- Clamps a carbon propeller on a motor and centres it.
- Datum: the propeller's outer face, on the axis. The propeller's hub is 24 mm thick and 110 mm across, with a 55 mm bore and six 8.4 mm holes on an 80 mm circle.
- Behind it the motor has a 96 mm face with a 54.96 mm bore and M8 threads to match.
- A 30 mm spindle end in that bore comes to 1 mm behind the propeller's inner face. Its 45 mm locknut ends 3.75 mm behind that face. Neither turns, and no rain should stand on them or the bearing.
- 55 N m at up to 3,000 rpm.
- 32 a year.

Screw heads bearing straight on carbon would dent it, so a 5 mm plate, 96 mm across like the motor's face opposite, spreads the clamping. Friction has to carry 55 N m at 40 mm radius: about 9 kN at a coefficient of 0.15, shared by six M8 screws.

The propeller's own bore can't centre it on the motor, because nothing there stands up into it. So the plate has a 54.9 mm spigot, 26.5 mm long. It passes through the hub and enters the motor's bore by 2.5 mm, which lines up all three.

The spigot is hollow, with a 49 mm bore, so it clears the fixed spindle and stops short of the locknut. A 2 mm skin closes the outer end and keeps rain out. It is turned from 6061 bar in one piece, drilled in a jig and anodised.

CAD program (CadQuery, mm):

```python
"""Crush plate."""

import cadquery as cq

BEARING_D = 55
PROP_SEAT_D = 96
PROP_SCREWS = 6
PROP_CIRCLE = 80
PROP_HUB_T = 24
CRUSH_T = 5
CRUSH_SKIN = 2  # closes the crush plate, and keeps rain off locknut and bearing

# (radius, height) corners
CRUSH_PROFILE = [(BEARING_D / 2 - 3, -PROP_HUB_T - 2.5), (BEARING_D / 2 - 0.55, -PROP_HUB_T - 2.5), (BEARING_D / 2 - 0.05, -PROP_HUB_T - 2), (BEARING_D / 2 - 0.05, 0), (PROP_SEAT_D / 2, 0),
                 (PROP_SEAT_D / 2, CRUSH_T - 1), (PROP_SEAT_D / 2 - 1, CRUSH_T), (0, CRUSH_T), (0, CRUSH_T - CRUSH_SKIN), (BEARING_D / 2 - 3, CRUSH_T - CRUSH_SKIN)]

plate = cq.Workplane("XZ").polyline(CRUSH_PROFILE).close().revolve(360, (0, 0), (0, 1))
screw_holes = (
    cq.Workplane("XY")
    .polarArray(PROP_CIRCLE / 2, 0, 360, PROP_SCREWS)
    .circle(8.4 / 2)
    .extrude(CRUSH_T)
)

result = plate.cut(screw_holes)
```
